- The face on which a robot arm's grippers are mounted.
- Gripper side, ISO 9409-1-50-4-M6: 63 mm rim, 31.5 mm centring recess, four M6 threads on a 50 mm circle at 45°, 135°, 225° and 315°, and a 6 mm pin hole on that circle at 90°.
- Arm side: a collar with a 63 mm recess, 3 mm deep. Its 5 mm floor has a 31.5 mm opening to live electronics, and four 4.5 mm holes on a 50 mm circle from 22.5°, every 90°. Screw heads sit inside the collar, 3 mm from this part; the screws are M4 × 10, grade 12.9.
- Payload 10 kg; up to 80 Nm in a brake stop.
- Grippers are changed often, under coolant spray.
- 300 a year.

Frequent gripper changes wear threads, so the flange is 7075-T6, turned from bar, drilled, reamed and anodised.

The standard fixes the front. Thickness is the main free choice, and 12 mm serves both sides. The centring recess is 6 mm deep and leaves a 6 mm solid floor, which closes the collar's opening to the electronics.

Four M4 threads come in from the back. With their drill points they reach about 11 mm, so they stay blind and let no coolant through. At 22.5° they pass between the M6 threads and clear the pin hole at 90°, which is 7 mm deep and would otherwise meet one of them.

At about 6 kN each and a friction of 0.15, the screws hold 4 × 6,000 × 0.15 × 0.025 = 90 Nm, just above the 80 Nm stop.

The M6 threads run right through, so the joint with the collar must be sealed. The rim is 62.96 mm across and locates in the collar.

CAD program (CadQuery, mm):

```python
"""Tool flange."""

import math
import cadquery as cq

FIT = 0.04
LEAD = 0.5  # lead-in chamfers
PITCH = {2.5: 0.45, 3: 0.5, 4: 0.7, 5: 0.8, 6: 1, 8: 1.25, 20: 1.5}
TOOL_D, TOOL_RECESS, TOOL_CIRCLE, TOOL_M, TOOL_PIN, TOOL_PIN_ANGLE = 63, (31.5, 6), 50, 6, (6, 7), 90  # ISO 9409-1-50-4-M6
TOOL_T, TOOL_SCREW, TOOL_SCREW_ANGLE, TOOL_SCREW_WELL = 12, (4, 4, 10), 22.5, (7.5, 2)
COLLAR_FLOOR = 5


def sin(angle):
    return math.sin(math.radians(angle))


def cos(angle):
    return math.cos(math.radians(angle))


def tan(angle):
    return math.tan(math.radians(angle))


def turned(corners):
    return cq.Workplane("XZ").polyline(corners).close().revolve(360, (0, 0, 0), (0, 1, 0))


def tap_drill(m):
    return math.floor((m - PITCH[m]) * 10 + 0.5) / 10 if m > 3 else m - PITCH[m]


def drill_depth(m, depth):
    return math.ceil(2 * (depth + 1.6 * PITCH[m])) / 2


def tapped(m, depth):
    """A blind tapped hole from z = 0 downward, with its pilot and drill point."""
    r, floor = tap_drill(m) / 2, drill_depth(m, depth)
    return turned([(0, 1), (m / 2, 1), (m / 2, -depth), (r, -depth), (r, -floor), (0, -floor - r / tan(59))])


def drilled(d, depth):
    return turned([(0, 1), (d / 2, 1), (d / 2, -depth), (0, -depth - d / 2 / tan(59))])


def thread_depth(m, engaged):
    return math.ceil(2 * (engaged + 1.5 * PITCH[m])) / 2


def tool_thread():
    return thread_depth(TOOL_SCREW[1], TOOL_SCREW[2] + TOOL_SCREW_WELL[1] - COLLAR_FLOOR)


pin_hole = drilled(*TOOL_PIN).translate(
    (TOOL_CIRCLE / 2 * cos(TOOL_PIN_ANGLE), TOOL_CIRCLE / 2 * sin(TOOL_PIN_ANGLE), TOOL_T)
)

screw_hole = tapped(TOOL_SCREW[1], tool_thread()).rotate((0, 0, 0), (1, 0, 0), 180)
screw_holes = (
    cq.Workplane("XY")
    .polarArray(TOOL_CIRCLE / 2, TOOL_SCREW_ANGLE, 360, TOOL_SCREW[0])
    .eachpoint(lambda loc: screw_hole.val().moved(loc))
)

flange = (
    cq.Workplane("XY")
    .circle((TOOL_D - FIT) / 2)
    .extrude(TOOL_T)
    .faces("<Z").edges().chamfer(LEAD)
    .faces(">Z").edges().chamfer(1)
    .faces(">Z").workplane(origin=(0, 0, 0))
    .hole(*TOOL_RECESS)
    .faces(">Z").edges(cq.selectors.RadiusNthSelector(0)).chamfer(LEAD)
    .faces(">Z").workplane(origin=(0, 0, 0))
    .polarArray(TOOL_CIRCLE / 2, 45, 360, 4)
    .hole(TOOL_M)
    .cut(pin_hole)
    .cut(screw_holes)
)

result = flange
```
